A depth screw pushes a crossbar through a swivelling pin. The pin lies in two ears on the bar, and this part is one ear.

- Crossbar: steel tube, 50 mm wide and 40 mm high.
- Pin: 24.7 mm in diameter, turning in the ear, its axis 60 mm above the tube's middle and parallel to the tube.
- The ears' inner faces are 36 mm apart. The pin is 60 mm long and must reach through both.
- Each ear takes up to 2.1 kN, mostly along the tube's 50 mm width, in either direction.
- The two ears' holes must line up well enough for the pin to turn freely.
- Dust, mud and rain; hand-greased at best.

Annual need: 800.

The thrust acts 40 mm above the tube's top and tries to tip the ear over, so the ear is wide at the foot and narrows towards the pin. At the top of the tube it is 60 mm wide. In 8 mm S235 plate that gives 2,100 × 40 / 4,850 mm³ = 17 MPa.

The foot is a saddle, 50.5 mm wide, that drops over the tube and reaches down to its middle on both sides. It sets the ear's height and its place across the tube, and gives weld length on the top and both sides.

The head is 22 mm in radius round a 25 mm hole, so 9.5 mm of steel surrounds the pin. Bearing pressure is 2,100 / (8 × 24.7) = 11 MPa, low enough for a pin that turns slowly in dirt.

The outline is laser cut, but the hole is drilled for a better bore. Both ears are welded on with a mandrel through their holes, which lines them up.

CAD program (OpenSCAD, mm):

```openscad
// Crossbar ear.

$fn = 96;

PLATE = 8;
TUBE_W = 50;
TUBE_H = 40;
EAR_W = 68;
EAR_H = 60;
EAR_R = 22;
EAR_HOLE = 25;

// A plate whose sides run from its foot to a round head about the eye.
module upright(width, thickness, foot, eye, radius, hole) {
    linear_extrude(height = thickness, center = true)
        difference() {
            hull() {
                polygon([[-width / 2, foot], [width / 2, foot], eye]);
                translate(eye) circle(r = radius);
            }
            translate(eye) circle(d = hole);
        }
}

difference() {
    upright(EAR_W, PLATE, 0, [0, EAR_H], EAR_R, EAR_HOLE);
    // the saddle that sits over the tube
    cube([TUBE_W + 0.5, TUBE_H, 2 * PLATE], center = true);
}
```
